The cage of a toy quadcopter turns on a fixed steel axle, 2.3 mm thick and 85.5 mm long, with one of these bearings at each end. Measured from the axle's middle, the bearing is held in a bore of 3.52 mm that runs from 39 mm to a floor at 44 mm, with a pocket in the floor 1.6 mm wide and 0.5 deep. Rolling at 1 m/s means 200 rpm under 0.12 N; a drop adds 12 N across, or 24 N against the axle's end. The cage should float endways by about 0.5 mm in all. There is household dust and no lubricant. 400,000 a year are called for.

Speed and load are tiny. The axle's surface moves at 0.024 m/s, and 0.12 N over 2.3 x 3.5 mm is 0.015 MPa. Dry PA6 on steel is ample, and a moulded bush costs far less than a ball bearing.

The bore is blind, so the bush also takes the end thrust. Its floor lies at 43 mm and the axle ends at 42.75 mm, which gives 0.25 mm at each end. The floor is 1 mm thick.

A bore of 2.5 mm leaves 0.2 mm of play, a little less once the bush is pressed in, so dust does not jam it. The outside is 3.6 mm, 0.08 mm tight in its seat, with a wall of 0.55 mm. Only the length inside the seat is without draft. The bush stands out 5.5 mm further along the axle, and that part flares by 0.6 degrees so that it leaves the mould. The gate is in the middle of the closed end, where the pocket takes its stub.

The model, in CadQuery:

```python
"""Axle bush."""

import math
import cadquery as cq

SLEEVE_FROM = 39
BUSH_FROM = 33.5
BUSH_D = 3.6
BUSH_BORE, BUSH_FLOOR, BUSH_TO = 2.5, 43, 44


def tan(degrees):
    return math.tan(math.radians(degrees))


outside, bore = BUSH_D / 2, BUSH_BORE / 2
flare = (SLEEVE_FROM - BUSH_FROM) * tan(0.6)  # only the seat and the running length are without draft

result = (
    cq.Workplane("XZ")
    .polyline([(0, BUSH_FLOOR), (bore, BUSH_FLOOR), (bore, SLEEVE_FROM), (bore + flare, BUSH_FROM + 0.3), (bore + flare + 0.1, BUSH_FROM),
               (outside + flare, BUSH_FROM), (outside, SLEEVE_FROM),
               (outside, BUSH_TO - 0.3), (outside - 0.3, BUSH_TO), (0, BUSH_TO)])
    .close()
    .revolve(360, (0, 0, 0), (0, 1, 0))
)
```
